A vacuum pump stands on the base plate in front of a press loader's pedestal. This sheet forms the front and top of its cover; two flat side sheets are welded in.

Datum: foot of the pedestal's front face, at its middle; distances forward and up, in mm.
- Base plate: ends 343 forward.
- Pedestal: flat front, then corner faces from x = ±120 to x = ±184, 76 further back, rounded to about 50. The cover must close against it.
- Pump: 224 wide, 150 high, centred 68 forward; its heads reach 107 forward.
- Filter fan: needs a 177 square cut-out and four screws at ±95 both ways. Its frame is 204 square and it reaches 58 inwards.
- Oil and scale fall from above and must run off.
- 300 a year.

Falling oil rules out a large flat top, so most of the cover is a 40° slope, and the filter fan sits in it. Between its bends the slope has about 259 mm of flat sheet, enough for the 204 mm frame. The fan's inner edge still clears the pump's heads by about 30 mm.

The slope doesn't keep oil out of the fan itself. Its louvres suit an upright wall; here they lean down and inwards at about 27°, so oil that falls on the grille runs into the mat and on towards the pump. So the fan needs a screwed-on hood, a separate sheet piece that is asked of the designer who fits the fan: 220 mm wide, 60 mm off the slope, closed at the top and sides, and open only at its lower end, level with the frame's lower edge. Its lip then stands 339 mm forward, 4 mm inside the plate's edge, and oil drips from it 16 mm in front of the cover; a longer hood would overhang the plate. Four M4 screws hold it, ±118 mm across and ±80 mm along the slope from the fan's middle, and come out when the mat is changed. This sheet has four holes of 5.4 mm for them, with M4 clinch nuts on the inside. Until the hood is on, oil still gets into the fan.

The sheet is 1.5 mm DC01, laser cut with all its openings and folded on a press brake, the tight bend with a radius punch and the wide one in small steps: 69 mm upright at the front, the slope, then a short flat top at 254 mm. The front stands 323 mm forward, inside the plate's edge. The bends have inside radii of 14 and 58 mm.

At 306 mm wide, the cover is broader than the pedestal's flat front. Its top therefore runs 36 mm past that face and is cut to the pedestal's outline with a gap of 0.5 mm, which closes the corners without a separate strip. Only in the last 2 mm at each side, where the sheet ends square, does the gap open to about 2 mm.

The part in FreeCAD (millimetres):

```python
"""Front cover skin.

The origin is the foot of the cover's own front face, at its middle, 323 forward of the brief's datum; y runs back towards the pedestal, z up.
The y values in PEDESTAL and FRONT_COVER are measured from the loader's swing axis, 207 behind the pedestal's front face."""

import math
import FreeCAD as App
import Part
from FreeCAD import Vector


def pm(a):
    return -a, a


def grid(us, vs):
    return [(u, v) for u in us for v in vs]


CLEARANCE = {3: 3.4, 4: 4.5, 5: 5.5, 6: 6.6, 8: 9, 10: 11, 12: 13.5}
BEND_R = {1.5: 2, 2: 2.5, 3: 4}  # inside radius for each sheet
SKIN = 1.5  # sheet of all covers
PEDESTAL_X = 184
PEDESTAL_FRONT = -207
PEDESTAL_BACK = 245
CORNER_X, CORNER_Y, CORNER_R = 120, -131, 48
PEDESTAL = [(-PEDESTAL_X, PEDESTAL_BACK), (-PEDESTAL_X, CORNER_Y, CORNER_R), (-CORNER_X, PEDESTAL_FRONT, CORNER_R),
            (CORNER_X, PEDESTAL_FRONT, CORNER_R), (PEDESTAL_X, CORNER_Y, CORNER_R), (PEDESTAL_X, PEDESTAL_BACK)]
FRONT_W, FRONT_Y, FRONT_STEP, FRONT_H, FRONT_SLOPE, FRONT_END = 306, -530, 69, 254, 40, -171
FRONT_COVER = [(FRONT_END, FRONT_H), (FRONT_Y + (FRONT_H - FRONT_STEP) / math.tan(math.radians(FRONT_SLOPE)), FRONT_H, 58), (FRONT_Y, FRONT_STEP, 14), (FRONT_Y, 0)]
FILTER_CUTOUT = 177
FILTER_SCREWS = grid(pm(95), pm(95))
GRILLE_UP = 132
HOOD_SCREWS, HOOD_HOLE = grid(pm(118), pm(80)), 5.4  # from the fan's middle; for M4 clinch nuts that hold the fan's hood


def outline(points):
    """A closed outline through points (u, v), rounded where a point is (u, v, radius)."""
    corners = []
    for before, point, after in zip(points[-1:] + points[:-1], points, points[1:] + points[:1]):
        here = Vector(*point[:2])
        if len(point) < 3 or not point[2]:
            corners.append([here])
            continue
        a, b = (Vector(*before[:2]) - here).normalize(), (Vector(*after[:2]) - here).normalize()
        half = math.acos(a.dot(b)) / 2
        reach = point[2] / math.tan(half)
        corners.append([here + a * reach, here + (a + b).normalize() * (point[2] / math.sin(half) - point[2]), here + b * reach])
    edges = []
    for corner, following in zip(corners, corners[1:] + corners[:1]):
        if len(corner) == 3:
            edges.append(Part.Arc(*corner).toShape())
        if (following[0] - corner[-1]).Length > 1e-6:
            edges.append(Part.LineSegment(corner[-1], following[0]).toShape())
    return Part.Face(Part.Wire(edges))


def rounded(w, h, r=0):
    return outline([(u * w / 2, v * h / 2, r) for u, v in ((-1, -1), (1, -1), (1, 1), (-1, 1))])


def beside(path, gap, thickness=SKIN):
    """The line that runs gap to the left of a sheet's face. A point's third number is the inside radius of the bend there."""
    ways = [(Vector(*b[:2]) - Vector(*a[:2])).normalize() for a, b in zip(path, path[1:])]
    points = []
    for k, point in enumerate(path):
        a, b = ways[max(k - 1, 0)], ways[min(k, len(ways) - 1)]
        mitre = Vector(-a.y - b.y, a.x + b.x, 0) * (1 / (1 + a.dot(b)))
        inside = point[2] if len(point) > 2 else BEND_R[thickness]
        radius = 0 if k in (0, len(path) - 1) else inside + (thickness - gap if a.cross(b).z > 0 else gap)
        points.append((point[0] + gap * mitre.x, point[1] + gap * mitre.y, radius))
    return points


def bent(path, thickness=SKIN):
    """The section of a sheet that lies to the left of path."""
    return outline(beside(path, 0, thickness) + beside(path, thickness, thickness)[::-1])


FRONT_PATH = [(y - FRONT_Y, *rest) for y, *rest in FRONT_COVER]
GRILLE = (App.Placement(Vector(0, 0, FRONT_STEP), App.Rotation(Vector(1, 0, 0), FRONT_SLOPE))
          * App.Placement(Vector(0, GRILLE_UP, 0), App.Rotation()))


def drilled(d, spots):
    return [Part.makeCylinder(d / 2, SKIN, Vector(u, v, -SKIN)) for u, v in spots]


def filter_opening():
    return [rounded(FILTER_CUTOUT, FILTER_CUTOUT, 2).extrude(Vector(0, 0, -SKIN))] + drilled(CLEARANCE[4], FILTER_SCREWS)


section = bent(FRONT_PATH)
section.Placement = App.Placement(Vector(-FRONT_W / 2, 0, 0), App.Rotation(Vector(1, 1, 1), 120))  # u along y, v along z
skin = section.extrude(Vector(FRONT_W, 0, 0))

pedestal = outline(beside(PEDESTAL, -0.5)).translated(Vector(0, -FRONT_Y, FRONT_H - SKIN))
skin = skin.cut(pedestal.extrude(Vector(0, 0, SKIN)))

for hole in filter_opening() + drilled(HOOD_HOLE, HOOD_SCREWS):
    skin = skin.cut(hole.transformed(GRILLE.toMatrix()))

result = skin
Part.show(result)
```
